The cradle of a tilting rotary table is a pot with a servo motor hanging in it. Through an opening in its underside the motor's leads are clipped and wound; this part closes that opening. Heights count upward from the pot's underside.

- Pot: a recess 118 mm across and 3 mm deep, then a 96 mm bore through to 13 mm, with a 1 mm chamfer at its mouth. Six M3 threads, 6.5 mm deep, lie on 107 mm in the recess floor.
- Motor: 60 mm square, 80 mm over its corners, centred; its rear end hangs at 9.3 mm.
- The pot swings over a base plate. The part may stand 6 mm below the underside at most.
- Coolant and chips hit it from every side as the pot tilts: IP54.
- Service staff must be able to draw it off from below, without prying on painted faces.
- Yearly need: 300.

A motor hanging 9.3 mm above the underside shapes this lid. The spigot reaches 10 mm into the pot to carry an O-ring beyond the bore's chamfer, and as a solid plug it would strike the motor by 0.7 mm. So it is hollowed 86 mm wide, down to a 3 mm floor. That leaves 6.3 mm of air under the motor.

It is turned from 6061-T6 bar, which stands coolant and adds little weight to the swinging cradle.

The O-ring sits on the 95.9 mm spigot, where 2 mm cord is squeezed into 1.5 mm. The recess floor has only 2.8 mm between chamfer and screw holes, no room for a 2.7 mm groove with walls.

The flange fills the 3 mm recess, and six countersunk M3 screws keep the underside flush. A flush lid held by an O-ring offers no edge to pull on. Two M4 threads between the screws solve that: screws turned into them press on the recess floor and lift the lid out.

The part in FreeCAD (millimetres):

```python
"""Bottom cap, drawn upside down: z = 0 is the pot's underside, and z = -10 lies 10 mm up inside the pot."""

import FreeCAD as App
import Part
from FreeCAD import Vector
from math import cos, dist, radians, sin

CLEAR = {3: 3.4, 4: 4.5, 5: 5.5, 6: 6.6, 25: 25.5}
HEAD = {3: 6.8, 5: 10, 6: 11}  # countersink for M3, counterbores for M5 and M6
THIN_CORD = 1.5
CORD = 2
THICK_CORD = 3
GROOVE = {THIN_CORD: (2, 1.2), CORD: (2.7, 1.5), THICK_CORD: (4, 2.55)}  # width and depth, for 15 to 25 % of squeeze


class Lid:
    def __init__(self, d, spigot, pcd, screws):
        self.d, self.spigot, self.pcd, self.screws = d, spigot, pcd, screws


POT_LID = Lid(118, 96, 107, 6)
LID_T, LID_L, LID_GROOVE, LID_PLAY = 3, 10, -6.5, 0.6
JACK_ANGLES = (90, 270)  # two M4 jacking threads draw the bottom cap
DOWN = Vector(0, 0, -1)


def section(corners):
    """The half section of a turned piece, from corners (diameter, z) or (diameter, z, chamfer)."""
    plain, points = [(c[0] / 2, c[1]) for c in corners], []
    for k, (corner, p) in enumerate(zip(corners, plain)):
        if len(corner) == 2:
            points.append(p)
        else:
            for q in plain[k - 1], plain[(k + 1) % len(plain)]:
                points.append(tuple(a + (b - a) * corner[2] / dist(p, q) for a, b in zip(p, q)))
    return points


def turned(corners):
    points = [Vector(x, 0, z) for x, z in section(corners)]
    profile = Part.Face(Part.makePolygon(points + points[:1]))
    return profile.revolve(Vector(0, 0, 0), Vector(0, 0, 1), 360)


def tube(inner, outer, z0, z1):
    return turned([(inner, z1), (outer, z1), (outer, z0), (inner, z0)])


def circle(pcd, angles, z=0, start=0):
    """Places on a bolt circle: at the given angles, or so many evenly spaced."""
    if isinstance(angles, int):
        angles = [360 * k / angles for k in range(angles)]
    return [Vector(pcd / 2 * cos(radians(start + a)), pcd / 2 * sin(radians(start + a)), z) for a in angles]


def ring_groove(bore, z, cord=CORD):
    width, depth = GROOVE[cord]
    return tube(bore - 2 * depth, bore + 1, z - width / 2, z + width / 2)


def lid_outside(lid):
    return [(lid.d - LID_PLAY, 0, 0.3), (lid.d - LID_PLAY, -LID_T, 0.3), (lid.spigot - 0.1, -LID_T), (lid.spigot - 0.1, -LID_L, 0.6)]


BOTTOM_CAP = [(0, 0), *lid_outside(POT_LID), (POT_LID.spigot - 10, -LID_L, 0.5), (POT_LID.spigot - 10, -LID_T), (0, -LID_T)]

cap = turned(BOTTOM_CAP)
cap = cap.cut(ring_groove(POT_LID.spigot, LID_GROOVE))
for p in circle(POT_LID.pcd, POT_LID.screws):
    cap = cap.cut(Part.makeCylinder(CLEAR[3] / 2, LID_L, p, DOWN))
    # 90 degree countersink: as deep as the radius shrinks
    cap = cap.cut(Part.makeCone(HEAD[3] / 2, CLEAR[3] / 2, (HEAD[3] - CLEAR[3]) / 2, p, DOWN))
for p in circle(POT_LID.pcd, JACK_ANGLES):
    cap = cap.cut(Part.makeCylinder(4 / 2, LID_L, p, DOWN))  # M4

result = cap.removeSplitter()
Part.show(result)
```
